- Cushions a 12.5 kg battery on one of three steel cross-bars in a robot's hull.
- Bar: flat top, 25 mm wide, running across the hull. The cushion is glued to it.
- Battery: flat plastic underside, 240 mm long in the bar's direction and centred on it. A strap presses it down.
- The battery's underside must end up 2.5 mm above the bar.
- A frame round the battery leaves 242 mm free along the bar.
- Jolts of 5 g; a dry hull, with some condensation.
- Needed: 180 a year.

A plain strip does this job. It is die cut from 3 mm closed-cell EPDM sponge sheet, which stands damp and needs no finish. Strapped down to 2.5 mm it is squeezed by a sixth, so the battery stays gripped when the hull jolts. Solid EPDM won't do: even at 40 Shore A that squeeze takes some 0.3 N/mm², or 4.8 kN over three strips of 24 x 224 mm, and more where glue and friction keep the rubber from spreading. That is far too much for a battery strap. A sponge of medium firmness takes about 0.05 N/mm², or 0.8 kN, which is still above the 0.6 kN of a 5 g jolt.

The strip is 24 mm wide, half a millimetre inside each edge of the bar. At 224 mm long it ends 8 mm inside the battery's edges and 9 mm short of the frame, which leaves room for the rubber to spread. The corners have a 3 mm radius, so they are less easily lifted when the battery is lowered in.

The model, in OpenSCAD:

```openscad
// Bearer pad.

$fn = 96;

PAD_T = 3;
BATTERY = [280, 240, 130];
BEARER = [25, 8];

// A rectangle with rounded corners.
module oblong(w, h, r = 0) {
    offset(r = r)
        square([w - 2 * r, h - 2 * r], center = true);
}

module block(w, h, z0, z1, r = 0) {
    translate([0, 0, z0])
        linear_extrude(height = z1 - z0)
            oblong(w, h, r);
}

block(BEARER[0] - 1, BATTERY[1] - 16, 0, PAD_T, 3);
```
